A long tie rod, a 12 mm tube with 2 mm wall, turns freely in two plastic blocks under an electronics tray, and must not slide out of them when it is unscrewed. One of these parts sits on the rod beside each block, with 1.5 mm to spare, at a 3 mm cross hole in the tube. The block's hole is 12.2 mm, and the tray lies 14 mm above the rod's axis. If the hull sticks while the rod is wound out with 1.7 N m, the part presses on the block with up to 1.1 kN. Salt-damp air is possible; 200 a year.

The stop must pass 1.1 kN from the tube to a plastic face. At 18 mm outside diameter it touches the block on about 110 mm², so the plastic sees 10 MPa, which it bears. The rim stays 5 mm below the tray.

A 3 mm hole runs across the collar to match the tube's, for a coiled spring pin, 3 x 18 mm. The pin is rolled from 0.25 mm strip in 2¼ turns, which leaves about 4.3 mm² of metal in its section. Cut at two places, it carries 1,100 N / 8.6 mm² = 128 MPa, which stainless spring strip bears. A set screw would only mark the thin tube and could slip.

The length is 12 mm, so 4.5 mm of metal stands on each side of the pin. The bore is reamed to 12.1 mm, which slides on by hand. The material is 316, the usual choice for damp salt air, turned from 18 mm bar with 0.3 mm chamfers so that the edge does not cut into the block.

The model, in CadQuery:

```python
"""Rod collar."""

import cadquery as cq

ROD_D = 12
PIN_D = 3
COLLAR = 12

result = (
    cq.Workplane("XY", origin=(0, 0, -COLLAR / 2))
    .circle(18 / 2)
    .circle((ROD_D + 0.1) / 2)
    .extrude(COLLAR)
    .faces("|Z")
    .edges()
    .chamfer(0.3)
    .cut(cq.Workplane("YZ").circle(PIN_D / 2).extrude(18, both=True))
)
```
